Customers of our incubator may later hang shelves in the chamber. Four of these rails, two on each side wall, take the shelves' hooks.

Each hook is up to 4 wide and 8 high and reaches 6 behind the rail's front face. Users want to shift a shelf in steps of about 20, over some 400 of height. A shelf carries 10 kg, so 25 N comes on each rail. The wall is thin flat sheet with insulation behind, so hooks can't pass through it. Moving flasks come within 47 of the wall; keep the rail within 25.

The chamber runs from 4 to 80 °C, is often damp, and is wiped with 70% ethanol. 2,400 a year.

The hooks need 6 mm of depth in front of a wall that can't be pierced for them, so the rail has to make its own hollow. I bend 0.91 mm stainless 304 into a channel that stands 8 mm off the wall, well within the 25 allowed.

One side of the channel ends in a 16 mm flange against the wall, with two screw holes 300 apart. The other is a plain leg whose edge rests on the wall. Leaving out the second flange saves a bend and keeps the rail narrow.

The rail is 440 long. Its face has 23 slots, 5 × 10, every 19 mm, so a 4 × 8 hook drops in easily. Slots and holes are laser-cut in the flat, and the channel is then bent on a narrow die with a 1 mm inside radius.

CAD program (FreeCAD, mm):

```python
"""Shelf upright."""

import FreeCAD as App
import Part
from FreeCAD import Vector


BACK = Vector(0, 1, 0)
BOTH = (-1, 1)
CLEAR = 4.5
UPRIGHT_L, UPRIGHT_H, UPRIGHT_T, UPRIGHT_PITCH = 440, 8, 0.91, 19
UPRIGHT_HOLES = [Vector(-17, UPRIGHT_T, s * 150) for s in BOTH]


def folded(start, end, points, t, r):
    """Bent sheet from start to end along z. The points give one face; the metal lies to their left, and r is the inside radius."""
    points = [Vector(x, y, start) for x, y in points]
    left = [Vector(a.y - b.y, b.x - a.x, 0).normalize() for a, b in zip(points, points[1:])]
    other = [p + (m + n) * (t / (1 + m.dot(n))) for p, m, n in zip(points, left[:1] + left, left + left[-1:])]
    section = Part.Face(Part.makePolygon(points + other[::-1] + points[:1]))
    strip = section.extrude(Vector(0, 0, end - start))

    outer, inner = [], []
    for k in range(1, len(points) - 1):
        turns_left = left[k - 1].cross(left[k]).z > 0
        outer.append(points[k] if turns_left else other[k])
        inner.append(other[k] if turns_left else points[k])
    middle = Vector(0, 0, (end - start) / 2)
    for corners, radius in ((outer, r + t), (inner, r)):
        edges = [e for e in strip.Edges
                 if any(e.CenterOfMass.distanceToPoint(c + middle) < 0.01 for c in corners)]
        strip = strip.makeFillet(radius, edges)
    return strip


def holes(piece, places, way, d, reach=10):
    """The piece with a round hole along way at each place."""
    return piece.cut([Part.makeCylinder(d / 2, 2 * reach, p - way * reach, way) for p in places])


rise = UPRIGHT_H - UPRIGHT_T
upright = folded(-UPRIGHT_L / 2, UPRIGHT_L / 2, [(-24, 0), (-8, 0), (-8, rise), (8, rise), (8, 0)], UPRIGHT_T, 1)
# slots for shelf clips
upright = upright.cut([Part.makeBox(5, 4, 10, Vector(-2.5, UPRIGHT_H - 2, k * UPRIGHT_PITCH - 5))
                       for k in range(-11, 12)])
upright = holes(upright, UPRIGHT_HOLES, BACK, CLEAR)

result = upright
Part.show(result)
```
